- Tells a slotted optical sensor when a turning glue spindle is at its home angle.
- Seat on the spindle: a 10.5 mm diameter that ends above at a 13 mm head. The head's underside is the datum.
- Sensor: its slot is 5 mm high, centred 0.75 mm below the datum. The slot opens 15 mm from the spindle's axis and is 11.5 mm deep.
- A motor's flat side stands 19.8 mm from the axis at the same height, and may come 0.55 mm nearer when the belt is set. The spindle turns a full circle past it.
- No load but its own inertia, at 720°/s.
- The angle is set once, at assembly, and must not slip afterwards.
- Indoor air, some silicone. 300 a year.

All that is needed is an opaque arm in the right plane, so this is flat steel sheet, laser cut and zinc plated. At 1.5 mm thick, and pushed up against the head, its middle lies 0.75 mm below the datum, in the centre of the slot, with 1.75 mm free on either side.

The motor sets the reach. An arm that ends 19 mm from the axis enters the slot by 4 mm and still passes the motor by 0.2 mm at the worst belt setting. That covers only the outer third of the slot, and the depth of the sensor's beam is not given. The beam must lie within 3 mm of the slot's mouth: check this on the sensor's data sheet before the flag is made. If it lies deeper, pack the sensor out towards the spindle by the difference; there are 7 mm between its mouth and the flag's ring. The arm is 4 mm wide with rounded corners.

Round the seat is a ring 16 mm across. Its bore is reamed to 10.54 mm, which leaves a thin gap for retaining compound. Bonding lets the fitter choose any angle and needs no screw in so thin a ring. The head's underside adds a second bonded face and sets the height.

The model, in OpenSCAD:

```openscad
// Stem flag. Bonded to the stem, against its head, with retaining compound.
// Its upper face, at z = 1.5, meets the head's underside

$fn = 96;

FLAG_T = 1.5;
STEM_D = 13;
STEM_SHOULDER = 10.5;
SLIP = 0.02;
eps = 0.01;

function pm(half, about = 0) = [about - half, about + half];

// A rectangle between two pairs of limits.
module rectangle(xs, ys, radius = 0) {
    offset(r = radius)
        translate([xs[0] + radius, ys[0] + radius])
            square([xs[1] - xs[0] - 2 * radius, ys[1] - ys[0] - 2 * radius]);
}

difference() {
    linear_extrude(FLAG_T)
        union() {
            circle(STEM_D / 2 + 1.5);
            rectangle([0, 19], pm(2), 0.8);
        }
    translate([0, 0, -eps])
        cylinder(h = FLAG_T + 2 * eps, r = (STEM_SHOULDER + 2 * SLIP) / 2);
}
```
